- Drives two chain sprockets that lift a robot's arm. Datum: midway between the sprockets, Z toward the gearbox.
- Sprockets: bore 25, hubs 40 mm long, centred at Z ±24, both keyed.
- Gearbox: hollow output, bore 25, from Z 44 to 148, keyed, carried at about Z 96.
- Bearing ring: bore 25, from Z -78 to -44, with its balls at Z -64.
- Nothing may creep along the shaft.
- Each sprocket pulls down with 2.8 kN. The gearbox gives 190 N m, at 75 rpm, in both directions. If the arm snags, the motor's peak makes that 370 N m, and 4.8 kN on each sprocket.
- Chain oil and dust.
- 60 a year.

All three neighbours have a 25 mm bore, so the diameter is given and the material has to suit it. The worst bending is under the sprocket next to the gearbox: 2.22 kN × 72 mm = 160 N m. With the keyway taken off the section that is 128 MPa, and with 190 N m of torque about 175 MPa combined. C45 yields at around 305 in a bar this thick. That carries the normal lift, but not a snagged arm: 3.84 kN × 72 mm = 276 N m of bending and 370 N m of torque make about 320 MPa, 15 too much. So the shaft is of 42CrMo4, quenched and tempered, which yields at around 750, 2.3 times what the snag asks. It is cut from bar bought in that state, so no hardening follows that could warp it. Fatigue at the keyway is the point to test.

It is turned from both ends, 224 mm long and Ø24.96. A Ø34 collar, 8 mm wide, stands between the sprockets. Everything else stacks against it from each side. The ends stop 1 mm short of bearing ring and gearbox sleeve, so a cap on an M8 screw clamps each stack.

The three keyways are 8 mm wide and lie in one line, so they are milled in one clamping. Those for the sprockets are 32 mm long and the gearbox's is 50.

The part in build123d (millimetres):

```python
"""Head shaft, from quenched and tempered 42CrMo4 bar."""

import math
from collections import namedtuple
from build123d import *

PITCH = {4: 0.7, 5: 0.8, 6: 1, 8: 1.25, 10: 1.5, 12: 1.75, 16: 2, 20: 2.5}  # ISO 261, coarse
CLEARANCE = {4: 4.5, 5: 5.5, 6: 6.6, 8: 9, 10: 11, 12: 13.5, 16: 17.5}  # ISO 273, medium
SINK = {4: 8, 5: 10, 6: 11, 8: 14, 10: 17.5, 12: 20}  # counterbores for ISO 4762
KEYS = {14: (5, 5, 3, 2.3), 19: (6, 6, 3.5, 2.8), 25: (8, 7, 4, 3.3), 32: (10, 8, 5, 3.3)}  # DIN 6885: width, height, depth in shaft, in hub
FIT = 0.04  # what a spigot or shaft is under its bore
SLOT_PLAY = 3  # the second dowel of a pair stands in a slot that is so much longer than wide
LEAD = 0.8  # lead-in chamfer
DOWN = (Align.CENTER, Align.CENTER, Align.MAX)
Holes = namedtuple("Holes", "kind size depth places extra", defaults=[None])


def both(size, middle=0):
    return middle - size, middle + size


def mouths(points, z=0, way=1):
    """Places at height z that look up (1) or down (-1): where holes open and where screw heads bear."""
    return [Location((x, y, z), (0 if way > 0 else 180, 0, 0)) for x, y in points]


def chamfered(corners):
    """A half section (r, z) in which each corner with a third number is broken by that much."""
    points = []
    for before, corner, after in zip(corners[-1:] + corners[:-1], corners, corners[1:] + corners[:1]):
        for other in (before, after) if len(corner) > 2 else ():
            part = corner[2] / math.dist(corner[:2], other[:2])
            points.append((corner[0] + (other[0] - corner[0]) * part, corner[1] + (other[1] - corner[1]) * part))
        if len(corner) == 2:
            points.append(corner)
    return points


SHAFT_D = 25
CAP_D = 34
CHAIN_YS = both(24)
SPROCKET_L = 40
WORM_Y = -96
WORM_SLEEVE = 104
PILLOW_Y = 64
PILLOW_RING = (-20, 14)
SHAFT_COLLAR = CHAIN_YS[1] - SPROCKET_L / 2
SHAFT_ENDS = (-(PILLOW_Y + PILLOW_RING[1] - 1), WORM_SLEEVE / 2 - WORM_Y - 1)  # the shaft's z points to the gearbox
SHAFT_SECTION = chamfered([(0, SHAFT_ENDS[0]), ((SHAFT_D - FIT) / 2, SHAFT_ENDS[0], LEAD), ((SHAFT_D - FIT) / 2, -SHAFT_COLLAR), (CAP_D / 2, -SHAFT_COLLAR, 0.5), (CAP_D / 2, SHAFT_COLLAR, 0.5),
                           ((SHAFT_D - FIT) / 2, SHAFT_COLLAR), ((SHAFT_D - FIT) / 2, SHAFT_ENDS[1], LEAD), (0, SHAFT_ENDS[1])])
SHAFT_THREADS = Holes("tap", 8, 18, mouths([(0, 0)], SHAFT_ENDS[0], -1) + mouths([(0, 0)], SHAFT_ENDS[1]))
SPROCKET_KEY, WORM_KEY = 32, 50
SHAFT_KEYWAYS = [(CHAIN_YS[0], SPROCKET_KEY), (CHAIN_YS[1], SPROCKET_KEY), (-WORM_Y, WORM_KEY)]


def holes(*patterns):
    """Cuts patterns of holes in the part that is being built. A blind thread is drilled two pitches deeper."""
    for h in patterns:
        if h.kind == "slot":
            with BuildSketch(*[Plane(p) for p in h.places]) as slot:
                SlotOverall(h.size + SLOT_PLAY, h.size)
            extrude(slot.sketch, amount=-h.depth, mode=Mode.SUBTRACT)
            continue
        with Locations(*h.places):
            if h.kind == "sunk":
                Cylinder(SINK[h.size] / 2, h.extra, align=DOWN, mode=Mode.SUBTRACT)
            if h.kind == "tap":
                pitch = h.extra or PITCH[h.size]
                Cylinder(tap_drill(h) / 2, h.depth + 2 * pitch, align=DOWN, mode=Mode.SUBTRACT)
            Cylinder((CLEARANCE[h.size] if h.kind in ("clear", "sunk") else h.size) / 2, h.depth, align=DOWN, mode=Mode.SUBTRACT)


def tap_drill(h):
    return round((h.size - (h.extra or PITCH[h.size])) * 20) / 20


def half_section(points):
    with BuildSketch(Plane.XZ) as section:
        Polygon(*points, align=None)
    return section.sketch


def turned(points):
    revolve(half_section(points), Axis.Z)


def key_outline(shaft, middle, length, play=0):
    with BuildSketch(Plane.YZ.offset(shaft / 2 - KEYS[shaft][2])) as outline:
        with Locations((0, middle)):
            SlotOverall(length - play, KEYS[shaft][0] - play, rotation=90)
    return outline.sketch


with BuildPart() as shaft:
    turned(SHAFT_SECTION)
    for middle, length in SHAFT_KEYWAYS:
        extrude(key_outline(SHAFT_D, middle, length), amount=KEYS[SHAFT_D][1], mode=Mode.SUBTRACT)
    holes(SHAFT_THREADS)

result = shaft.part
```
